Inside a power chuck, this piece turns a 28.4 kN rearward pull into 44.5 kN inward on each of two opposed jaws. It also pushes them open again.

Depths are behind the chuck's face, jaws open. It then moves back 20.

- Bore round it: 148 from depth 34, whose floor is the forward stop. Ahead of the floor is a 104 bore; the open jaws stand in it from radius 44.5 outward, at depths 19 to 32.
- Jaw hooks: wings 34 wide, 10 thick, on a 17.5 web that runs outward. The inner face is at radius 44.5 at depth 32 and leans out 12° to the rear; the hooks end at depth 79.
- A fixed sleeve, 79.5 across, reaches depth 53 and must stay overlapped against chips.
- A draw nut's spigot, 92 across, starts at depth 54; its flange, 104 across, at 69.
- A ring, 139.9 across and 14.5 thick, seats at depth 69 with six M8 screws on a 122 circle, 45°, 90° and 135° to either side of one jaw; they carry the pull.
- The spindle's cone is at depth 105.
- Yearly need: 600.

The grooves slide under high pressure, so I choose 20MnCr5: a forged ring, turned, grooved, case hardened and ground.

The rim is 147.96, with 0.04 of play. Each T-groove follows the 12° lean and runs right through for the cutter. Its neck is 22 wide, which clears the web and leaves 6 mm of lip on each wing. Round ends of 10.2 at the groove's sides keep the lips' roots free of sharp corners. The lips thin to about 9 mm at depth 69.

The pull spreads the rim behind the grooves. It is eased there by up to 0.3, and two 65° lands between the grooves do the guiding.

A collar 86 across stands 5 ahead of the shoulder, so after the 20 stroke it still overlaps the sleeve by 4. The bore is 80, a gap of 0.25 round the sleeve. At the back a skirt surrounds the ring and ends at depth 84; drawn back, it stops 1 mm short of the cone.

CAD program (CadQuery, mm):

```python
"""Wedge plunger."""

import math
import cadquery as cq

FIT = 0.04  # running play of ground faces
EDGE = 0.5  # small chamfers
LEAD = 1  # lead-in chamfers
BODY_L = 100
BORE_D, BORE_Z = 148, -34  # the plunger's bore and its floor
WEDGE_ANGLE = 12
SLOPE = math.tan(math.radians(WEDGE_ANGLE))
HOOK_X = 44.5
HOOK_ROOT = -32
HOOK_T = 10
GROOVE_W, GROOVE_NECK, GROOVE_END_D = 36, 22, 10.2  # the plunger's T-grooves, with a round end beyond each side
TAIL_Z = -84  # rear end of plunger and nut; drawn back, they stay 1 ahead of the spindle nose
PLUNGER_BORE, COLLAR_D, COLLAR_L = 80, 86, 5  # the collar stays over the cover's sleeve
EASE, EASE_SHIFT = 0.3, 0.65  # the rim is ground off centre behind each groove, where full pull spreads it by 0.17
RIM_GROOVE_Z, RIM_GROOVE_D, RIM_GROOVE_DEEP = -56, 4, 0.8  # leads spent grease from the wedges round to the guiding lands
RING_D = 140
RING_Z = -69
RING_CIRCLE, RING_ANGLES = 122, (45, 90, 135, 225, 270, 315)
RING_SCREW = (8, 20)
RING_TAP = 17
NUT_L = 30
SPIGOT_D = 92
NUT_Z = TAIL_Z + NUT_L
NUT_PLAY = 0.2
DRILL_POINT = 118
POINT = math.radians(DRILL_POINT / 2)
CORE = {5: 4.2, 6: 5, 8: 6.8, 10: 8.5, 12: 10.2}  # tap drills
PAST_THREAD = 4  # blind holes are drilled so much deeper than they are tapped


def circle(d, angles):
    """Places (x, y) on a circle of holes."""
    return [(d / 2 * math.cos(math.radians(a)), d / 2 * math.sin(math.radians(a))) for a in angles]


def both_sides(half):
    """A symmetric outline from its right half."""
    return half + [(-u, v) for u, v in reversed(half)]


def rear(z):
    """The plane at z, seen from the spindle."""
    return cq.Plane(origin=(0, 0, z), xDir=(1, 0, 0), normal=(0, 0, -1))


WEDGE = cq.Plane(origin=(HOOK_X, 0, HOOK_ROOT), xDir=(0, 1, 0), normal=(-SLOPE, 0, 1))  # square to the wedge, its y inward


def tapped(thread, deep):
    """What a tap drill leaves down from z = 0, and a tap after it."""
    core, end = CORE[thread] / 2, deep + PAST_THREAD
    return (
        cq.Workplane("XZ")
        .polyline([(0, 0), (thread / 2, 0), (thread / 2, -deep), (core, -deep), (core, -end),
                   (0, -end - core / math.tan(POINT))])
        .close()
        .revolve(360, (0, 0, 0), (0, 1, 0))
    )


rim, bore, collar, seat, skirt = (BORE_D - FIT) / 2, PLUNGER_BORE / 2, COLLAR_D / 2, SPIGOT_D / 2 + NUT_PLAY, RING_D / 2
top, floor = BORE_Z + COLLAR_L, NUT_Z + EDGE
plunger = (
    cq.Workplane("XZ")
    .moveTo(bore + EDGE, top)
    .lineTo(bore, top - EDGE)
    .lineTo(bore, floor)
    .lineTo(seat - EDGE, floor)
    .tangentArcPoint((seat, floor - EDGE), relative=False)
    .lineTo(seat, RING_Z)
    .lineTo(skirt, RING_Z)
    .lineTo(skirt, TAIL_Z)
    .lineTo(rim - EDGE, TAIL_Z)
    .lineTo(rim, TAIL_Z + EDGE)
    .lineTo(rim, BORE_Z - LEAD)
    .lineTo(rim - LEAD, BORE_Z)
    .lineTo(collar + EDGE, BORE_Z)
    .tangentArcPoint((collar, BORE_Z + EDGE), relative=False)
    .lineTo(collar, top - EDGE)
    .lineTo(collar - EDGE, top)
    .close()
    .revolve(360, (0, 0, 0), (0, 1, 0))
)
rim_groove = (
    cq.Workplane("XZ")
    .moveTo(rim + RIM_GROOVE_D / 2 - RIM_GROOVE_DEEP, RIM_GROOVE_Z)
    .circle(RIM_GROOVE_D / 2)
    .revolve(360, (0, 0, 0), (0, 1, 0))
)
plunger = plunger.cut(rim_groove)

for side in (1, -1):  # only the lands between the grooves guide it
    plunger = plunger.intersect(
        cq.Workplane("XY").moveTo(side * EASE_SHIFT, 0).circle(rim + EASE_SHIFT - EASE).extrude(-BODY_L)
    )

groove = (  # a T-groove for each hook
    cq.Workplane(WEDGE)
    .polyline(both_sides([(GROOVE_NECK / 2, -rim), (GROOVE_NECK / 2, -HOOK_T - FIT), (GROOVE_W / 2, -HOOK_T - FIT),
                          (GROOVE_W / 2, FIT)]))
    .close()
    .extrude(BODY_L, both=True)
)
groove_ends = (
    cq.Workplane(WEDGE)
    .pushPoints(both_sides([(GROOVE_W / 2, -HOOK_T / 2)]))
    .circle(GROOVE_END_D / 2)
    .extrude(BODY_L, both=True)
)
groove = groove.union(groove_ends)
plunger = plunger.cut(groove).cut(groove.rotate((0, 0, 0), (0, 0, 1), 180))

ring_hole = tapped(RING_SCREW[0], RING_TAP).val()
ring_holes = (
    cq.Workplane(rear(RING_Z))
    .pushPoints(circle(RING_CIRCLE, RING_ANGLES))
    .eachpoint(lambda place: ring_hole.moved(place), useLocalCoordinates=True)
)
plunger = plunger.cut(ring_holes)

result = plunger
```
